Our sander's motor inverter needs a heat sink for its power module, which gives off up to 10 W. The board's room is closed against dust, so the heat has to leave through the 1 mm steel bottom plate into 40 C air. Aim for less than 90 C at the module.

Datum: the board's middle and the plate's top. The board's underside is 13 mm up, on 4.2 mm posts at 58 mm along and 39 mm across, each way. The module is 44.4 x 22 mm and 5.4 mm thick, centred at -31 along and 10.5 across. Its two M3 x 10 screws stand 21.3 mm to either side of its middle, with 2.4 mm heads under the board. The bench is 13 mm below the plate's top. We can cut the plate to suit. 20,000 a year.

The section is constant, so it is extruded in 6063 aluminium, sawn to 110 mm, drilled and tapped. The base lies on the plate and the fins stand out through it. The fins run to both ends of the base, so the plate's opening has to be longer than the sink. With 0.5 mm of play, that alone leaves a slot of 0.5 x 59 mm open to dust at each end. So a 2 mm bead of neutral-cure silicone closes it, laid on the plate along both ends of the base over its full 72 mm. It is laid once the sink is screwed down and before the board goes on.

The posts leave 73.8 mm between them, so the base is 72 mm wide. Its thickness is limited to 13 - 5.4 - 2.4 = 5.2 mm; 4 mm leaves room under the board and holds the M3 threads.

Nine fins, 10 mm long and 7 mm apart, end 3 mm above the bench. With the floor between them they give about 0.026 m2. At 10 W/m2K, 10 W then raises the sink by 38 K, to 78 C. The air under the machine is confined, so this has to be measured.

The module's screws come out 0.6 mm below the base, midway between two fins. Four more M3 holes, outside the fins, hold the sink to the plate. The fins taper from 1.6 to 1.2 mm.

CAD program (CadQuery, mm):

```python
"""Heat sink."""

import cadquery as cq

module_spot = (-31, 10.5)
module_holes = [(module_spot[0] + side * 21.3, module_spot[1]) for side in (-1, 1)]
sink_ends, sink_width, sink_base, fins, fin_pitch, fin_t, fin_height = (-64, 46), 72, 4, 9, 7, 1.6, 10
sink_holes = [(x, y) for x in (-45, 27) for y in (-33, 33)]

start, end = sink_ends  # a bead of silicone on the plate seals both ends

base = (
    cq.Workplane("YZ", origin=(start, 0, 0))
    .center(0, sink_base / 2)
    .rect(sink_width, sink_base)
    .extrude(end - start)
    .edges("|X")
    .fillet(0.5)
)

fin = (
    cq.Workplane("YZ", origin=(start, 0, 0))
    .polyline([(-fin_t / 2, 0), (-0.6, -fin_height), (0.6, -fin_height), (fin_t / 2, 0)])
    .close()
    .extrude(end - start)
    .faces("<Z")
    .edges("|X")
    .fillet(0.5)
)

sink = base.union(cq.Workplane("XY").rarray(1, fin_pitch, 1, fins).eachpoint(fin.val()))

# fillets at the roots of the fins
sink = (
    sink.edges("|X")
    .edges(cq.selectors.BoxSelector((start, 1 - sink_width / 2, -0.01), (end, sink_width / 2 - 1, 0.01)))
    .fillet(0.5)
)

holes = cq.Workplane("XY").pushPoints(sink_holes + module_holes).circle(3 / 2).extrude(sink_base)

result = sink.cut(holes)
```
